- Front door of a vacuum chamber; 200 a year.
- Datum: centre of the 200 mm square mouth, on the door's inner face.
- It shuts on a flat flange, x -133 to 143, y ±133.
- Seal: 8 mm silicone cord on a 222 mm square, corners R14. It stays in the open door and lifts out for cleaning.
- Window, 64 clear: pane 80 x 6 on an O-ring 68 x 2.5; over it a 2 mm cushion, squeezed 0.4 by an outside ring with six M4 screws on 93, reaching 8 in.
- Pot magnets 20 x 6 at x 130, y ±81, sunk 0.3; M4 screws reach 4.5.
- Left edge, 7.5 from the inner face: hinge screws M5 at y ±57 and ±95, reaching 8; earth screw M4 at y 44, reaching 7.
- Fingers pull the free edge.
- Full vacuum, factor two on yield. Open: 50 N down on the free edge.

Vacuum loads the door with 0.101 x 222² = 5.0 kN. It is milled from 6061-T6, 15 thick.

The pane's seat is 7.6 deep, which is pane plus cushion less the 0.4 squeeze. With the O-ring's 1.9 groove below it, 5.5 mm remains. Taking the whole door as that thin, and doubling for the opening, gives 2 x 0.287 x 0.101 x 222²/5.5² = 94 MPa against some 275.

The cord lies in a dovetail 6 deep, so flat contact squeezes it 25%. The groove is 14 wide at its floor and 7.1 at its mouth: the 8 mm cord stays in, yet can be pulled out. The cutter enters by a 15 mm hole at the hinge side, which also vents the groove.

The blind threads can't leak.

At both free corners the inner 10 mm is cut back 12 over a height of 38. The 5 mm lip left in front is the finger grip.

CAD program (CadQuery, mm):

```python
"""Door."""

from math import radians, tan
import cadquery as cq

FLANGE_W = 276
FLANGE_H = 266
FLANGE_R = 15
FLANGE_CHAMFER = 1
BEVEL = 0.5
FLANGE_LEFT = -FLANGE_H / 2
FLANGE_RIGHT = FLANGE_LEFT + FLANGE_W
MAGNET_D = 20
MAGNET_SUNK = 0.3
MAGNET_X = 130
MAGNET_Y = 81
MAGNET_T = 6
MAGNET_POCKET, MAGNET_SCREW_REACH = (MAGNET_D + 0.3, MAGNET_T + MAGNET_SUNK), 4.5
DOOR_T, DOOR_LIP, DOOR_RELIEF, DOOR_RELIEF_H = 15, 5, 12, 38
GASKET_SIZE = 222
GASKET_R = 14
DOVETAIL_W, DOVETAIL_DEEP, DOVETAIL_ANGLE, DOVETAIL_ENTRY = 14, 6, 60, 15
DOVETAIL_MOUTH = DOVETAIL_W - 2 * DOVETAIL_DEEP / tan(radians(DOVETAIL_ANGLE))
WINDOW_D = 64
PANE_D = 80
PANE_SEAT = 7.6
RING_PCD = 93
PANE_SEAT_D, WINDOW_SEAL, RING_SCREW_REACH = PANE_D + 0.5, (68, 2.5), 8
HINGE_Z = 76
ARM_SCREW_REACH = 8
ARM_SCREW_Z = 19
DOOR_BOND_Z, DOOR_BOND_REACH = 44, 7  # the earth lead runs along the hinge's axis, between the upper and the lower hinge screws
PITCH = {3: 0.5, 4: 0.7, 5: 0.8, 6: 1}


def tapped(d, reach):
    """Tap drill, and the depths of thread and hole, for a screw that reaches so far in: the thread runs on past the tip, and the drill past the thread."""
    return round(d - PITCH[d], 1), round(reach + 1.7 * PITCH[d], 1), round(reach + 3.4 * PITCH[d], 1)


def tap(places, d, reach):
    """Blind tapped holes that end in the drill's point, each down from its place."""
    core, thread, drilled = tapped(d, reach)
    hole = (
        cq.Workplane("XZ")
        .polyline([
            (0, 0),
            (d / 2, 0),
            (d / 2, -thread),
            (core / 2, -thread),
            (core / 2, -drilled),
            (0, -drilled - core / 2 * tan(radians(20))),
        ])
        .close()
        .revolve(360, (0, 0), (0, 1))
        .val()
    )
    return places.eachpoint(lambda place: hole.moved(place), True)


def gland(ring_bore, cord):
    """Outside, inside and depth of the groove for an O-ring between two faces, squeezed 24%."""
    return ring_bore + 2.8 * cord, ring_bore, 0.76 * cord


MAGNETS = [(MAGNET_X, -MAGNET_Y), (MAGNET_X, MAGNET_Y)]
ARM_SCREWS_Z = [hinge + side * ARM_SCREW_Z for hinge in (-HINGE_Z, HINGE_Z) for side in (-1, 1)]
HINGE_SIDE = cq.Plane(origin=(FLANGE_LEFT, 0, DOOR_T / 2), xDir=(0, 1, 0), normal=(-1, 0, 0))
MAGNET_FLOOR = cq.Plane(origin=(0, 0, MAGNET_POCKET[1]), xDir=(1, 0, 0), normal=(0, 0, -1))


def gasket_loop(section):
    """A section, given about the gasket's line and the door's inner face, led round the mouth."""
    half, r = GASKET_SIZE / 2, GASKET_R
    straight = half - r
    square = (
        cq.Workplane("XY")
        .moveTo(half, 0)
        .lineTo(half, straight)
        .tangentArcPoint((-r, r))
        .lineTo(-straight, half)
        .tangentArcPoint((-r, -r))
        .lineTo(-half, -straight)
        .tangentArcPoint((r, -r))
        .lineTo(straight, -half)
        .tangentArcPoint((r, r))
        .close()
    )
    return cq.Workplane("XZ", origin=(half, 0, 0)).polyline(section).close().sweep(square)


def door_body():
    """Both free corners are relieved behind a lip, for the fingers."""
    top, relief_x, relief_y = FLANGE_H / 2, FLANGE_RIGHT - DOOR_RELIEF, FLANGE_H / 2 - DOOR_RELIEF_H
    upper = [(FLANGE_RIGHT, relief_y, 5), (relief_x, relief_y, 6), (relief_x, top, 8), (FLANGE_LEFT, top, FLANGE_R)]
    corners = upper + [(x, -y, r) for x, y, r in upper[::-1]]
    height = DOOR_T - DOOR_LIP
    body = cq.Workplane("XY").polyline([(x, y) for x, y, r in corners]).close().extrude(height)
    for x, y, r in corners:
        body = body.edges("|Z").edges(cq.selectors.NearestToPointSelector((x, y, height / 2))).fillet(r)
    return body


flange = (
    cq.Workplane("XY", origin=((FLANGE_LEFT + FLANGE_RIGHT) / 2, 0, DOOR_T - DOOR_LIP))
    .rect(FLANGE_W, FLANGE_H)
    .extrude(DOOR_LIP)
    .edges("|Z")
    .fillet(FLANGE_R)
)
window = cq.Workplane("XY").circle(WINDOW_D / 2).extrude(DOOR_T)
part = door_body().union(flange).cut(window).faces("<Z or >Z").edges().chamfer(FLANGE_CHAMFER)

# The pane's seat, with its bevelled mouth and the groove for the window's seal
seal_outside, seal_inside, seal_depth = gland(*WINDOW_SEAL)
seat_z = DOOR_T - PANE_SEAT
pane_seat = (
    cq.Workplane("XZ")
    .polyline([
        (0, DOOR_T),
        (PANE_SEAT_D / 2 + BEVEL, DOOR_T),
        (PANE_SEAT_D / 2, DOOR_T - BEVEL),
        (PANE_SEAT_D / 2, seat_z),
        (seal_outside / 2, seat_z),
        (seal_outside / 2, seat_z - seal_depth),
        (seal_inside / 2, seat_z - seal_depth),
        (seal_inside / 2, seat_z),
        (0, seat_z),
    ])
    .close()
    .revolve(360, (0, 0), (0, 1))
)
part = part.cut(pane_seat)
ring_screws = cq.Workplane("XY", origin=(0, 0, DOOR_T)).polarArray(RING_PCD / 2, 0, 360, 6)
part = part.cut(tap(ring_screws, 4, RING_SCREW_REACH))

mouth = DOVETAIL_MOUTH / 2
part = part.cut(
    gasket_loop([(-mouth, 0), (mouth, 0), (DOVETAIL_W / 2, DOVETAIL_DEEP), (-DOVETAIL_W / 2, DOVETAIL_DEEP)])
)
# the cutter's way in, which vents the groove
part = part.cut(
    cq.Workplane("XY").moveTo(-GASKET_SIZE / 2, 0).circle(DOVETAIL_ENTRY / 2).extrude(DOVETAIL_DEEP)
)

part = part.cut(cq.Workplane("XY").pushPoints(MAGNETS).circle(MAGNET_POCKET[0] / 2).extrude(MAGNET_POCKET[1]))
part = part.cut(tap(cq.Workplane(MAGNET_FLOOR).pushPoints(MAGNETS), 4, MAGNET_SCREW_REACH))
part = part.cut(tap(cq.Workplane(HINGE_SIDE).pushPoints([(z, 0) for z in ARM_SCREWS_Z]), 5, ARM_SCREW_REACH))
part = part.cut(tap(cq.Workplane(HINGE_SIDE).pushPoints([(DOOR_BOND_Z, 0)]), 4, DOOR_BOND_REACH))

result = part
```
